- The exchangeable plate under a lift carriage on which a plant builds its gripper or deck. It needs a face of at least 550 x 230 mm.
- Datum: the plate's centre.
- It hangs from two flat steel feet, 14.5 mm thick, centred at x = ±230. Each foot has four M16 x 35 screws from above, with 3 mm washers, at ±57 in x and ±100 in y from the foot's centre. The plate takes their threads.
- Each foot has a 10 mm dowel at y = -75, which stands 9.5 mm out.
- Screw ends may not stand out below.
- Payload 300 kg; allow 10 kN when the lift runs onto its end buffers.
- 12 a year, indoors.

After washer and foot, 17.5 mm of each screw is left. An 18 mm plate uses all of that as thread and keeps the ends inside.

Strength agrees. With the whole load at mid-span, 10,000 x 0.46 / 4 = 1,150 Nm acts at the weakest section, beside the 80 mm centre hole. There the modulus is 180 x 18² / 6 = 9,700 mm³, so S355 sees about 120 MPa.

The plate is laser-cut to 620 x 260 mm, which covers all eight screws. Two round dowel holes would fight over any error in the 460 mm between them. So the left dowel gets a round hole and the right one a slot, 14 mm long in x and 10.04 mm wide, which only stops the plate from turning. Hole and slot are blind, 11 mm deep, so no dowel can drop out. Threads and dowel hole are cut in one jig, so that plates can be exchanged.

The model, in FreeCAD:

```python
"""Tool plate. The blank on which the plant's gripper or deck is built. Centred in x and y; z = 0 is its underside, and the feet lie on its top face."""

import math
import FreeCAD as App
import Part
from FreeCAD import Vector

EDGE, FINGER = 0.3, 14.5  # the break on the cut edges of what is too large for the tumbler, and on its wider holes
RAIL_X = 230
TUBE_H = 120
TIP_Y = -1245
TOOL_Y = -1110
TOOL_W = 620
TOOL_D = 260
TOOL_T = 18
TOOL_HOLE = 80
FLANGE_AT = [(x, y) for x in (-57, 57) for y in (-100, 100)]
TOOL_AT = [(s * RAIL_X + x, y) for s in (-1, 1) for x, y in FLANGE_AT]
LEG_Y = TIP_Y + TUBE_H / 2
DOWEL_D = 10
DOWEL_DEPTH = 11
DOWEL_Y = LEG_Y - TOOL_Y
DOWEL_SLOT, DOWEL_SLOT_W = 14, DOWEL_D + 0.04  # the second dowel only clocks the tool plate


def holes(part, d, places):
    """Round holes through the plate."""
    for x, y in places:
        part = part.cut(Part.makeCylinder(d / 2, TOOL_T + 2, Vector(x, y, -1)))
    return part


def blind_hole(part, d, core, depth, drilled, mouths):
    """Tapped or reamed blind holes in the part, straight down from their mouths."""
    point = core / 2 / math.tan(math.radians(59))
    for mouth in mouths:
        part = part.cut(Part.makeCylinder(d / 2, depth, mouth - Vector(0, 0, depth)))
        part = part.cut(Part.makeCylinder(core / 2, drilled, mouth - Vector(0, 0, drilled)))
        part = part.cut(Part.makeCone(0, core / 2, point, mouth - Vector(0, 0, drilled + point)))
    return part


def cut_edges(part):
    """The outline of a plate, its windows and the holes that a finger enters, on both faces."""
    wires = [wire for face in part.Faces if abs(face.normalAt(0, 0).z) > 0.99 for wire in face.Wires]
    return [edge for wire in wires if wire.Length > math.pi * FINGER for edge in wire.Edges]


def slot(length, width, depth, mouth):
    """A slot along x, straight down from the centre of its mouth."""
    r = width / 2
    c = length / 2 - r
    outline = Part.Wire([
        Part.LineSegment(mouth + Vector(-c, -r, 0), mouth + Vector(c, -r, 0)).toShape(),
        Part.Arc(mouth + Vector(c, -r, 0), mouth + Vector(c + r, 0, 0), mouth + Vector(c, r, 0)).toShape(),
        Part.LineSegment(mouth + Vector(c, r, 0), mouth + Vector(-c, r, 0)).toShape(),
        Part.Arc(mouth + Vector(-c, r, 0), mouth + Vector(-c - r, 0, 0), mouth + Vector(-c, -r, 0)).toShape(),
    ])
    return Part.Face(outline).extrude(Vector(0, 0, -depth))


plate = Part.makeBox(TOOL_W, TOOL_D, TOOL_T, Vector(-TOOL_W / 2, -TOOL_D / 2, 0))
plate = plate.makeFillet(3, [e for e in plate.Edges if abs(e.Length - TOOL_T) < 0.001])
plate = holes(plate, TOOL_HOLE, [(0, 0)])
plate = holes(plate, 16, TOOL_AT)
plate = plate.makeChamfer(EDGE, cut_edges(plate))
plate = blind_hole(plate, DOWEL_D, DOWEL_D - 0.2, DOWEL_DEPTH, DOWEL_DEPTH + 0.5, [Vector(-RAIL_X, DOWEL_Y, TOOL_T)])
plate = plate.cut(slot(DOWEL_SLOT, DOWEL_SLOT_W, DOWEL_DEPTH, Vector(RAIL_X, DOWEL_Y, TOOL_T)))

result = plate
Part.show(result)
```
